- Left half of the case for a small drone's tilting camera. The other half meets it at x = 0.
- Datum: the tilt axis at the ball's centre; x outward, y to the rear, z up.
- Carrier: a tongue, 2 mm thick and 6.6 mm wide, enters from above and ends round the axis. Its flanges reach x = 4.4. The case turns on it from level to 45° down and must stop at both ends.
- Hood above: a spherical hollow of 21.6 mm radius.
- Pivot: a 2.5 mm spacer ends at x = 1; its 1.7 mm tapping screw reaches x = 5.
- Second screw, 1.7 mm: at y = 13, z = −2, reaching x = 3.4.
- Video board: 20 × 26 × 1 mm, underside at z = −8, from y = −6 to 20. It gets warm.
- Lens surround: an oval 14 mm wide, from z = −7 to 12.5, leaving forward. Its ear is 1 mm thick and 5.6 mm high and reaches x = 9 at y = −14 to −15.
- Falls from 1 m; 200,000 a year.

The hood asks for a sphere, and 21 mm radius leaves 0.6 mm of air. The video board doesn't fit in it: its rear corner lies √(20² + 10² + 8²) = 23.7 mm from the centre. I add a boxy tail behind, 13 mm to the side. The ball's outer side is a flat cheek, 18.1 mm from the middle.

A slot at the top lets the tongue in. Its two ends meet the tongue at level and at 45°, so the case is its own stop.

The pivot boss ends at x = 1, where the spacer bears on it, and ribs beside it bear on the tongue. The rear boss reaches 1.5 mm across the split into the other half and lines the two up. Both have 1.25 mm pilots for the screws.

Notched ribs hold the board's edge, and a slot traps the surround's ear, so neither needs a screw. A vent low in the side lets cool air in, and the warm air leaves by the slot at the top.

The wall is 0.75 mm of PP, light and tough in a fall. All inner features point along x, so the injection mould opens straight; its gate is at the bottom of the rim.

The model, in CadQuery:

```python
"""Ball left."""

import math
import cadquery as cq

DRAFT = 0.6
WALL = 0.75  # of PP, which is light and survives crashes
SCREW_PILOT = 1.25
BOSS_D = 3.4
SPIGOT = 1.5  # the rear boss enters the other half so far
TONGUE_T, TONGUE_W = 2, 6.6
WING_HALF = 4.4
BALL_R = 21
CHEEK_X, CHEEK_D, CHEEK_H = 17.4, 21.5, 0.7
TAIL_HALF, TAIL_END, TAIL_BOTTOM, TAIL_TOP = 13, 21.5, -11.5, 3
SNOUT_W = 14
SNOUT_RISE = 5.5
SNOUT_BACK = -14
BALL_VENT = (-14, -7.7, 2.6, 7)  # y, z, width, height
TILT = 45
BALL_SCREWS = [(0, 0), (13, -2)]  # the first is the pivot
VIDEO_W, VIDEO_Y, VIDEO_Z, VIDEO_T = 20, (-6, 20), -8, 1.0


def lean(height, draft=DRAFT):
    return abs(height) * math.tan(math.radians(draft))


def post(d, root, tip, at=(0, 0), draft=DRAFT):
    """A boss, pin or cored hole along x, d across at its tip and wider toward its root."""
    plane = cq.Plane(origin=(root, *at), xDir=(0, 0.6, 0.8), normal=(tip - root, 0, 0))
    high = abs(tip - root)
    if draft:
        solid = cq.Solid.makeCone(d / 2 + lean(high, draft), d / 2, high)
    else:
        solid = cq.Solid.makeCylinder(d / 2, high)
    return cq.Workplane(obj=solid.moved(plane.location))


def block(y0, y1, z0, z1, root, tip, draft=DRAFT, corner=0):
    """A rib, pad or pocket along x, of these sizes at its tip and wider toward its root."""
    grow = lean(tip - root, draft)
    plane = cq.Plane(origin=(root, (y0 + y1) / 2, (z0 + z1) / 2), xDir=(0, 1, 0), normal=(tip - root, 0, 0))
    base = cq.Sketch().rect(abs(y1 - y0) + 2 * grow, abs(z1 - z0) + 2 * grow)
    if corner:
        base = base.vertices().fillet(corner + grow).reset()
    return cq.Workplane(plane).placeSketch(base).extrude(abs(tip - root), taper=draft)


def oblong(y, z, length, width, root, tip, draft=DRAFT):
    """A block with round ends."""
    return block(y - length / 2, y + length / 2, z - width / 2, z + width / 2, root, tip, draft, min(length, width) / 2 - 0.15)


def ball_body(wall):
    """Half the ball with its cheek and tail, or with a wall the room in it."""
    radius, cheek = BALL_R - wall, CHEEK_X - wall
    rim = math.acos(cheek / radius)
    middle = (rim + math.pi / 2) / 2
    return (
        cq.Workplane("XY")
        .moveTo(0, 0)
        .lineTo(cheek, 0)
        .lineTo(cheek, radius * math.sin(rim))
        .threePointArc((radius * math.cos(middle), radius * math.sin(middle)), (0, radius))
        .close()
        .revolve(360, (0, 0, 0), (1, 0, 0))
        .union(post(CHEEK_D - 2 * wall, cheek - 1, cheek + CHEEK_H, draft=5))
        .union(block(4, TAIL_END - wall, TAIL_BOTTOM + wall, TAIL_TOP - wall, 0, TAIL_HALF - wall, 1, 3 - wall))
    )


def ball_room():
    """The hollow of a half and what lies across the split, less bosses and ribs."""
    room = (
        ball_body(WALL)
        .union(block(-28, 28, -28, 28, 0, -12, 0))
        .cut(block(SNOUT_BACK - 2, SNOUT_BACK + 1, -3, 3, BALL_R, SNOUT_W / 2 + 0.3))  # slot for the bezel's ear
        .union(block(SNOUT_BACK - 1.08, SNOUT_BACK + 0.08, -3.6, 3.6, SNOUT_W / 2, SNOUT_W / 2 + 2.1, 0))
    )
    for y in (-2, 17.5):  # ribs, notched for the video board
        room = room.cut(block(y - 0.45, y + 0.45, VIDEO_Z - 1.5, VIDEO_Z + VIDEO_T + 1.5, BALL_R, VIDEO_W / 2 - 1.5))
        room = room.union(block(y - 1, y + 1, VIDEO_Z - 0.1, VIDEO_Z + VIDEO_T + 0.1, 5, VIDEO_W / 2 + 0.1, 0))
    room = room.cut(block(VIDEO_Y[0] - 1, VIDEO_Y[0] - 0.1, VIDEO_Z - 1, VIDEO_Z + VIDEO_T + 1, BALL_R, VIDEO_W / 2 - 1.5))
    pivot, rear = BALL_SCREWS
    for at, end in ((pivot, TONGUE_T / 2), (rear, -SPIGOT)):
        room = room.cut(post(BOSS_D, BALL_R, end, at))
        room = room.union(post(SCREW_PILOT, end, end + 7, at, 0))
    room = room.cut(block(-TONGUE_W / 2, TONGUE_W / 2, -0.35, 0.35, BALL_R, TONGUE_T / 2))  # ribs that bear on the tongue
    return room.union(post(SCREW_PILOT, 0, 8, pivot, 0))


def ball_notches():
    """Openings that lie on the split: for the bezel, and the slot whose ends stop the tilt."""
    half, depth = TONGUE_W / 2 + lean(BALL_R + 3), WING_HALF + 0.3
    tilt = math.radians(TILT)
    bezel = (
        cq.Workplane("XZ", origin=(0, SNOUT_BACK - 0.6, 0))
        .center(0, SNOUT_RISE / 2)
        .slot2D(SNOUT_RISE + SNOUT_W + 0.2, SNOUT_W + 0.2, 90)
        .extrude(8)
    )
    rear = [(half * math.cos(tilt) + r * math.sin(tilt), r * math.cos(tilt) - half * math.sin(tilt)) for r in (17, 24)]
    slot = (
        cq.Workplane("YZ")
        .polyline([(-half, 24), (-half, 17), *rear, (8, 24)])
        .close()
        .extrude(depth, both=True)
    )
    return bezel.union(slot)


def ball_vent():
    """Opening toward the cheek."""
    y, z, wide, high = BALL_VENT
    return oblong(y, z, wide - 0.6, high, BALL_R + 1, 7)


result = (
    ball_body(0)
    .union(block(-25, 25, -25, 25, 0, -5, 0))  # stock for the bosses that reach across the split
    .cut(ball_room())
    .cut(ball_notches())
    .cut(ball_vent())
)
```
